A battery pack of 2.05 kg, 230 x 68 x 60 mm with 9 mm rounded long edges, has to hang under a flat deck inside a round hull. Depths are below the deck's underside. The pack's top lies at 2 mm, under a foam pad that presses it down. M4 screws come through the deck on a pattern of 152 x 81 mm, centred on the pack, and can be reached only from above. Leads leave the pack's rear end 32 mm down, 12 mm to each side. Everything must stay within a circle of 68 mm radius about a line 8 mm down, and within 120 mm fore and aft of the pack's middle. A snatch on the tether throws the pack lengthwise with 46 N. Five a year.

The pack needs a tray that holds it on five sides and fits a round space. PA12, printed, gives thin walls, bosses and openings in one piece, and it insulates the pack.

The walls are 2.4 mm thick with 0.4 mm of play round the pack. The outside is 235.6 mm long, inside the 240 mm allowed. The lower edges follow the pack's rounding, so the body reaches only 63 mm from the hull's axis.

Four bosses on the long sides hold threaded inserts, so the screws work from above. The bosses alone touch the deck; the walls stop 1.5 mm short, and the tray can't rock. Four screws share 20 N of weight and the 46 N snatch.

Windows in the long sides save material and let heat out. The rear wall is open for 40 mm across the leads.

CAD program (CadQuery, mm):

```python
"""Battery cradle.

x points forward from the pack's middle, z up from the hull's axis, which lies 8 mm below the deck's underside.
"""

import cadquery as cq

SIDES = -1, 1
CLEAR = {3: 3.4, 4: 4.5, 5: 5.5, 6: 6.6}
DECK_TOP = 11
DECK_T = 3
BATTERY = (230, 68, 60)
BATTERY_CORNER = 9
CRADLE_WALL = 2.4
CRADLE_SCREWS = (152, 81)
POLE_Y = 12
BATTERY_LEAD_Z = -24
INSERT = (5, 6)


def corners_of(length, width):
    return [(i * length / 2, j * width / 2) for i in SIDES for j in SIDES]


def trough(x, y, z, corner):
    """A box of half sizes x and y between two heights, its long bottom edges rounded."""
    return (
        cq.Workplane("XY", origin=(0, 0, z[0]))
        .box(2 * x, 2 * y, z[1] - z[0], centered=(True, True, False))
        .edges("|X and <Z")
        .fillet(corner)
    )


BATTERY_TOP = DECK_TOP - DECK_T - 2  # the 3 mm foam pad is squeezed to 2

(length, width, height), top, play = BATTERY, DECK_TOP - DECK_T, 0.4
floor, x, y = BATTERY_TOP - height, length / 2 + play, width / 2 + play
bosses = corners_of(*CRADLE_SCREWS)

room = trough(x, y, (floor, top), BATTERY_CORNER)

windows = (
    cq.Workplane("XZ")
    .placeSketch(
        cq.Sketch()
        .push([(s * 34, -21) for s in SIDES])
        .rect(56, 34)
        .reset()
        .vertices()
        .fillet(8)
    )
    .extrude(width, both=True)
)

boss_bars = (
    cq.Workplane("XY", origin=(0, 0, top))
    .rarray(CRADLE_SCREWS[0], 1, 2, 1)
    .slot2D(CRADLE_SCREWS[1] + 10, 10, 90)
    .extrude(-15)
)

# way of the leads
lead_way = cq.Workplane("XY", origin=(-length, 0, BATTERY_LEAD_Z - 8)).box(
    length, 2 * (POLE_Y + 8), top - (BATTERY_LEAD_Z - 8), centered=(False, True, False)
)

part = (
    trough(
        x + CRADLE_WALL,
        y + CRADLE_WALL,
        (floor - CRADLE_WALL, top - 1.5),  # only the bosses bear on the deck
        BATTERY_CORNER + CRADLE_WALL,
    )
    .cut(windows)
    .union(boss_bars)
    .cut(room)
    .cut(lead_way)
    .copyWorkplane(cq.Workplane("XY", origin=(0, 0, top)))
    .pushPoints(bosses)
    .cboreHole(CLEAR[4], INSERT[0], INSERT[1], depth=15)
)

result = part
```
